- Side wall of a drone's battery bay; two walls hang the packs under the hub.
- Datum: middle of the wall's length, at the hub's underside; sizes run out and down.
- Two M4 screws to the hub's bracket at ±65, 29.5 down, with an M16 panel fitting midway between them.
- A floor rail, 8 mm square, is centred 207.5 down, with M3 screws at 0 and ±200.
- Live power inlets, 30 x 46 mm, sit outside at ±231, 163.5 down, each on two M3 screws 17 mm above and below.
- Packs stand behind it, 30 to 220 out and 40.5 to 200.5 down, and come out at the ends. They need air.
- Load: 255 N down along the rail in a 2 g landing.
- Rain.
- 160 a year.

The wall carries little but has live power fittings on it, so I want an insulator: 3 mm phenolic laminate, which is stiff, and is routed to shape without any tool of its own.

The load comes in at the rail and leaves by two M4 screws, 128 N each, or about 10 MPa on the holes. The tightest spot is the rail's screws. Their holes leave 2.3 mm to the lower edge, but at 85 N each that edge sees about 6 MPa in shear.

Seven upright slots, 104 mm long, let air to the packs and save weight. The strips between them run up and down, in line with the load. The outer slots are narrower, 19 mm against 25.

At the bottom the wall is 492 mm long, enough to back the inlets fully. From 108 mm down it tapers to 424 mm at the top and still covers the packs' upper corners.

The model, in build123d:

```python
"""Bay wall. Heights are along y, which points up, from the hub's middle plane, 31.5 mm above its underside."""

from functools import cache
from math import acos, sin, tan
from build123d import *

CLEAR = {3: 3.4, 4: 4.5, 5: 5.5, 6: 6.6, 8: 8.5}
ROOT_H = 29
PLATE_T = 2.5
BELLY_Z = -ROOT_H - PLATE_T
BAY_HALF_L = 246
BAY_TOP_HALF_L = 212
BAY_KNEE = -140
BAY_BOTTOM = -243
BAY_T = 3
RAIL = 8
RAIL_WALL_SCREWS = (-200, 0, 200)
WALL_SLOT_PITCH, WALL_SLOT_Z, WALL_SLOT_L = 51, -145, 104
HANGER_WALL_X = 65
HANGER_WALL_Z = -61
PANEL_HOLE = 16.2
INLET_X = 231
INLET_Z = -195
INLET_SCREW = 17


def outline(*corners):
    """A face through corners (x, y) or (x, y, radius)."""
    spots, edges, ends = [Vector(*c[:2]) for c in corners], [], []
    for k, corner in enumerate(corners):
        p = spots[k]
        if len(corner) < 3 or not corner[2]:
            ends.append((p, None, p))
            continue
        a, b = (spots[k - 1] - p).normalized(), (spots[(k + 1) % len(spots)] - p).normalized()
        half, r = acos(a.dot(b)) / 2, corner[2]
        ends.append((p + a * r / tan(half), p + (a + b).normalized() * (r / sin(half) - r), p + b * r / tan(half)))
    for (start, middle, end), (following, _, _) in zip(ends, ends[1:] + ends[:1]):
        if middle is not None:
            edges.append(Edge.make_three_point_arc(start, middle, end))
        if (following - end).length > 1e-6:
            edges.append(Edge.make_line(end, following))
    face = Face(Wire(edges))
    return face if face.normal_at().Z > 0 else -face


WALL_SCREWS = [(x, BAY_BOTTOM + RAIL / 2) for x in RAIL_WALL_SCREWS]
INLET_SCREWS = [(s * INLET_X, INLET_Z + dz) for s in (1, -1) for dz in (-INLET_SCREW, INLET_SCREW)]


@cache
def make_bay_wall():
    half = [(BAY_HALF_L, BAY_BOTTOM, 4), (BAY_HALF_L, BAY_KNEE, 20), (BAY_TOP_HALF_L, BELLY_Z, 2)]
    with BuildPart() as wall:
        with BuildSketch():
            add(outline(*half, *[(-x, z, r) for x, z, r in half[::-1]]))
            for k in range(-3, 4):
                with Locations((k * WALL_SLOT_PITCH, WALL_SLOT_Z)):
                    SlotOverall(WALL_SLOT_L, 25 if abs(k) < 2 else 19, rotation=90, mode=Mode.SUBTRACT)
            with Locations(*WALL_SCREWS, *INLET_SCREWS):
                Circle(CLEAR[3] / 2, mode=Mode.SUBTRACT)
            with Locations((HANGER_WALL_X, HANGER_WALL_Z), (-HANGER_WALL_X, HANGER_WALL_Z)):
                Circle(CLEAR[4] / 2, mode=Mode.SUBTRACT)
            with Locations((0, HANGER_WALL_Z)):
                Circle(PANEL_HOLE / 2, mode=Mode.SUBTRACT)
        extrude(amount=BAY_T)
    return wall.part


result = make_bay_wall()
```
